The rear of a shear is fenced off. Behind the fence, parts move whenever the machine runs. This is the leaf of its only door.

- Opening: 1166 wide between two posts, from 60 above the floor to 1410.
- Hinges on the right post (seen from outside) at heights 300 and 1200.
- The door closes against a keeper 20 behind the cage's outer face, at 1120.
- A quarter-turn lock, 22 mm barrel, sits at 1120, 40 from the left post. Below it, in line, a bow handle has M6 screws at 920 and 1040.
- The switch's actuator has M4 screws at 1290 and 1350, 19 from the left post.
- The nearest moving part is 260 inside. Openings must keep fingers and hands away from it (ISO 13857).
- The fitter must be able to watch the machine through it.
- It is lifted onto its hinges by one person.
- 60 a year.

Sight and safety pull against each other here. Slots 18 mm wide let fingers in but not the hand; ISO 13857 asks for 120 mm behind such slots, and there are 260.

The leaf is one DC01 sheet, 1.5 mm thick, powder coated. It carries 240 slots of 148 x 18 mm, six across and forty high. So many equal openings suit punching. A slot is longer than a turret punch's largest tools, which are about 114 mm across, so one tool of 80 x 18 mm makes each slot in two overlapping hits. The loss of metal brings the leaf to about 12 kg, easy for one person.

All four edges are folded back 20 mm. That stiffens the thin sheet, gives the hinges an edge to be welded to, and lets the door rest on its keeper. At 1156 x 1350 mm it leaves 5 mm to each post.

The slots stop about 99 mm from the side edges. In that plain border lie the 22.5 mm hole for the lock and the screw holes for handle and actuator.

The model, in CadQuery:

```python
"""Cage door.

The origin is the middle of its outer face, 735 above the floor. y points up and z into the cage,
so +x is the lock's side: the left one, seen from outside.
"""

import cadquery as cq


def spaced(count, pitch):
    return [(k - (count - 1) / 2) * pitch for k in range(count)]


CLEAR = {3: 3.4, 4: 4.5, 5: 5.5, 6: 6.6, 8: 9, 10: 11, 12: 13.5}
FRAME_X, SIDE_T = 1720, 25
SHEET_T = 1.5  # of the door's sheet
OUTER_X = FRAME_X + SIDE_T
BACK_Y = 340
CAGE_X = OUTER_X
CAGE_Y = 1442
POST_W = 60
DOOR_POST_TOP = 1410
PANEL_W = CAGE_Y - POST_W - BACK_Y
KICK_Z = (60, 124)
MESH, MESH_PITCH = (148, 18), (162, 30)
CORNER_X = CAGE_X - POST_W / 2
DOOR_POST_X = CORNER_X - POST_W - PANEL_W
DOOR_X, DOOR_D, DOOR_Z = DOOR_POST_X - POST_W / 2 - 5, 20, (KICK_Z[0], DOOR_POST_TOP)
LATCH_X = DOOR_X - 35
LATCH_Z = 1120
HANDLE_Z = 980
HANDLE_HOLES = spaced(2, 120)
SWITCH_Z = 1320
SWITCH_HOLES = spaced(2, 60)
TARGET_X = DOOR_X - 14
DEVICE_HOLE = 22.5


def pan(w, h, depth, t):
    """A sheet w x h on z = 0 whose four edges are folded up to depth, with relieved corners."""
    setback = 2 * t
    body = cq.Workplane("XY").box(w - 2 * setback, h - 2 * setback, t, centered=(True, True, False))
    for reach, run, turns in ((h / 2, w / 2 - setback, (0, 180)), (w / 2, h / 2 - setback, (90, 270))):
        bend = (
            cq.Workplane("YZ")
            .moveTo(reach - setback - t, 0)
            .lineTo(reach - setback, 0)
            .tangentArcPoint((setback, setback))
            .lineTo(reach, depth)
            .lineTo(reach - t, depth)
            .lineTo(reach - t, setback)
            .tangentArcPoint((-t, -t))
            .lineTo(reach - setback - t, t)
            .close()
            .extrude(run, both=True)
        )
        wall = (
            cq.Workplane("XY", origin=(0, reach - t / 2, setback))
            .box(2 * (run + t - 0.2), t, depth - setback, centered=(True, True, False))
        )
        flange = bend.union(wall)
        for a in turns:
            body = body.union(flange.rotate((0, 0, 0), (0, 0, 1), a))
    return body


def perforate(body, w, h, border):
    """Guard slots over a sheet w x h that lies on z = 0."""
    counts = [int((size - 2 * border) // pitch) for size, pitch in zip((w, h), MESH_PITCH)]
    return body.rarray(*MESH_PITCH, *counts).rect(*MESH).cutBlind(SHEET_T)


middle = sum(DOOR_Z) / 2
door = (
    pan(2 * DOOR_X, DOOR_Z[1] - DOOR_Z[0], DOOR_D, SHEET_T)
    .pushPoints([(LATCH_X, LATCH_Z - middle)])
    .circle(DEVICE_HOLE / 2)
    .cutBlind(SHEET_T)
    .pushPoints([(LATCH_X, HANDLE_Z + z - middle) for z in HANDLE_HOLES])
    .circle(CLEAR[6] / 2)
    .cutBlind(SHEET_T)
    .pushPoints([(TARGET_X, SWITCH_Z + z - middle) for z in SWITCH_HOLES])
    .circle(CLEAR[4] / 2)
    .cutBlind(SHEET_T)
)

result = perforate(door, 2 * DOOR_X, DOOR_Z[1] - DOOR_Z[0], 65)
```
